A robot's counterbalance pulls on the arm's link through this pin, with up to 64 kN in a quick move, while the link swings through 146°. Measured from a recessed seat, 80 mm across, on the link's outer ear, that ear is 45 mm thick and bored 50 mm, with a 1 mm chamfer at the bore's mouth; a 63 mm gap follows, and then the inner ear, bored 40 mm down to 137 mm. In the gap sits a roller bearing, bore 40 mm and 38 mm wide, between two loose spacer rings of 40.2 mm bore, 48 mm outside diameter and 10.5 mm width, their edges chamfered 0.4 mm; the seat has four M6 threads on a 64 mm circle, and 400 pins are needed yearly.

The pin is a short beam between two ears. With the supports taken about 12 mm inside each ear, the 64 kN bend its 40 mm middle with about 1,070 N m, or 170 MPa. Heat-treated 42CrMo4 carries that with a good margin.

It is turned in steps from one side: 50 mm for 48 mm, then 40 mm to its end at 135 mm. The smaller end passes freely through the outer ear and the bearing. The step stands 3 mm out of the outer ear and stops the spacer ring clear of it. Bearing and spacers fill 59 of the 60 mm left, so they can float a little.

Fillets of 1.2 mm ease the corners at the step and under the head. The spacer rings' 0.4 mm chamfers are too small for such a fillet on the full 40 mm: the ring there would ride on it, about 0.3 mm short of the face. So the pin is necked to 38 mm for 2 mm beside the step, and widens to 40 mm again over the next 2 mm. The fillet then ends within the ring's chamfer, and the ring lies flat on the step. About 530 N m bend the neck, or 100 MPa, against 170 MPa in the middle. The head, 78 mm across and 8 mm thick, takes four M6 screws, which only keep the pin from turning or creeping out. The end is chamfered to find the inner ear.

The part in CadQuery (millimetres):

```python
"""Crank pin. Its head bears on the ear's seat at z = 0, and its shank runs toward -z. EAR_OUT, BALANCER_X and CRANK are places on the link, whose x axis runs along the pin."""

import cadquery as cq

CLEAR = {3: 3.4, 4: 4.5, 5: 5.5, 6: 6.6, 8: 9, 10: 11, 12: 13.5, 16: 17.5, 20: 22}  # ISO 273 medium

PLAY = 0.06
PIN_FILLET = 1.2  # at the shoulders of the counterbalance's pins
NNF5008 = (40, 68, 38)
BALANCER_X = -210
EAR_OUT = -290
EYE_ROOM = 60
PIN_HEAD_D, PIN_HEAD_T, PIN_STEP_D, PIN_L = 78, 8, 50, 135
EAR_SEAT_X = EAR_OUT - 20 + 22
EAR_STEP_DEPTH = BALANCER_X - EYE_ROOM / 2 - EAR_SEAT_X
PIN_HEAD_R = PIN_HEAD_D / 2
PIN_STEP_R, PIN_SHOULDER = (PIN_STEP_D - PLAY) / 2, ((NNF5008[0] - PLAY) / 2, -EAR_STEP_DEPTH)
PIN_NECK = [(19, PIN_SHOULDER[1] - 2), (19, PIN_SHOULDER[1])]  # sinks the step's fillet clear of the spacer ring's edge
PIN_SECTION = [
    (0, -PIN_L),
    (PIN_SHOULDER[0] - 1, -PIN_L),
    (PIN_SHOULDER[0], -PIN_L + 1),
    (PIN_SHOULDER[0], PIN_SHOULDER[1] - 4),
    *PIN_NECK,
    (PIN_STEP_R - 0.8, PIN_SHOULDER[1]),
    (PIN_STEP_R, PIN_SHOULDER[1] + 0.8),
    (PIN_STEP_R, 0),
    (PIN_HEAD_R - 0.5, 0),
    (PIN_HEAD_R, 0.5),
    (PIN_HEAD_R, PIN_HEAD_T - 1),
    (PIN_HEAD_R - 1, PIN_HEAD_T),
    (0, PIN_HEAD_T),
]


def corner(point):
    return cq.selectors.NearestToPointSelector((*point, 0))


section = (
    cq.Sketch()
    .polygon([*PIN_SECTION, PIN_SECTION[0]])
    .vertices(corner(PIN_NECK[0]) + corner(PIN_NECK[1]) + corner((PIN_STEP_R, 0)))
    .fillet(PIN_FILLET)
)

pin = (
    cq.Workplane("XZ")
    .placeSketch(section)
    .revolve(360, (0, 0, 0), (0, 1, 0))
    .faces(">Z")
    .workplane(origin=(0, 0, 0))
    .polarArray(64 / 2, 45, 360, 4)
    .hole(CLEAR[6], PIN_HEAD_T)
)

result = pin
```
